A small drone shows its state by a lamp inside its nose. This part brings that light to the outside, visible from ahead and above. We need 20,000 a year.

Positions are on the nose's vertical mid-plane: y runs aft from the body's centre, z up from the ground, in mm.

- The shell has a slit 1.6 wide at its lower end, which widens upward by 0.6° a side. It starts at z 42.5 and runs up through the top, and from y −93.8 forward through the nose. The wall is 1.2 thick.
- The shell's outside lies at y −99.4 in front and z 47 on top, with a 2.2 chamfer between them. The part must finish flush.
- The lamp shines upward at y −94.6, from a circuit board whose top is at z 36.
- That board floats on rubber and must never touch the part.
- It sees sun and dry weather, 0 to 40 °C, and no load beyond handling.

The lamp is below the slit, so the part has to be both window and light guide. A flat blade of clear polycarbonate can do both. It is moulded lying down in a polished tool, with the gate on its hidden back edge.

A plain blade with every face polished would show the lamp from above but not from ahead: light that enters the level foot runs within 39° of upright, so the upright nose face reflects it all back, and the chamfer sends it out no lower than about 54° above level. Frosting alone would barely help, because no single refraction at a rough face can turn such light level.

So the hidden back edge has a notch, from z 42.5 to 44.45 and as deep as the foot is long. Light that rises upright meets the notch's lower face at 45°. Polycarbonate reflects all light that meets its surface at more than 39°, so this light turns forward and leaves level through the nose face. Light that leans further forward passes the notch and reaches the chamfer and the top.

To fill the directions between, the tool is roughened to about Ra 3 µm along the blade's outer edge (nose face, chamfer and top), so that this edge comes out frosted and spreads the light. A rough edge without draft would scuff as it leaves the tool, so this one has 2°. Over the blade's thickness that takes off 0.06 mm at most, which still passes as flush.

The blade is 1.56 mm thick, which leaves 0.02 mm a side at the slit's narrow lower end; glue holds it. The glue must stay out of the notch, whose lower face reflects only with air behind it. Its outer edge follows the nose, chamfer and top, so it ends flush.

Below the slit it narrows to a foot about 2 mm long, right over the lamp. The foot stops at z 37.3, which leaves 1.3 mm above the board for the lamp and for the board's movement. The front edge slopes from the foot toward the nose and stays at least 0.3 mm behind the shell's inner wall.

The model, in build123d:

```python
"""Nose light. A blade of clear plastic that leads the light of the lamp in the nose to the slit; it lies flat, with the y and z of the drone's body, here called the spine, as x and y."""

import math
from build123d import *

WALL = 1.2
DRAFT = 1
SPINE_LENGTH, SPINE_R = 200, 19.6
SPINE_SPAN = SPINE_LENGTH - 2 * SPINE_R
RIM_Z = 9.5
TOP_Z = 47
CHAMFER = 2.2
SLIT_W, SLIT_Z, SLIT_Y = 1.6, 42.5, -93.8
FLIGHT_T = 1
FLIGHT_Z = 35
LAMP_Y = -94.6
EDGE_DRAFT = 2  # of the outer edge, which is frosted to about Ra 3 µm


def lean(height, draft=DRAFT):
    return height * math.tan(math.radians(draft))


def side_x(z):
    """Half the spine's width at that height."""
    return SPINE_R - lean(z - RIM_Z)


front, shoulder = -SPINE_SPAN / 2, TOP_Z - CHAMFER
foot = FLIGHT_Z + FLIGHT_T + 1.3
notch = SLIT_Z + (SLIT_Y - 0.05) - (LAMP_Y - 1.2)  # top of the notch, whose 45 degree face over the foot turns light forward
with BuildPart() as light:
    with BuildSketch():
        Polygon((front - side_x(SLIT_Z), SLIT_Z), (front - side_x(SLIT_Z) + WALL + 0.3, SLIT_Z), (LAMP_Y - 1.2, foot), (SLIT_Y - 0.05, foot),
                (SLIT_Y - 0.05, SLIT_Z), (LAMP_Y - 1.2, notch), (SLIT_Y - 0.05, notch), (SLIT_Y - 0.05, TOP_Z),
                (front - side_x(shoulder) + CHAMFER, TOP_Z), (front - side_x(shoulder), shoulder), align=None)
    extrude(amount=SLIT_W / 2 - 0.02, both=True)
    with BuildSketch(Plane.XY.offset(-SLIT_W / 2)):  # gives draft to nose face, chamfer and top only
        Polygon((front - side_x(0), 0), (0, 0), (0, TOP_Z), (front - side_x(shoulder) + CHAMFER, TOP_Z), (front - side_x(shoulder), shoulder), align=None)
    extrude(amount=SLIT_W, taper=EDGE_DRAFT, mode=Mode.INTERSECT)

result = light.part
```
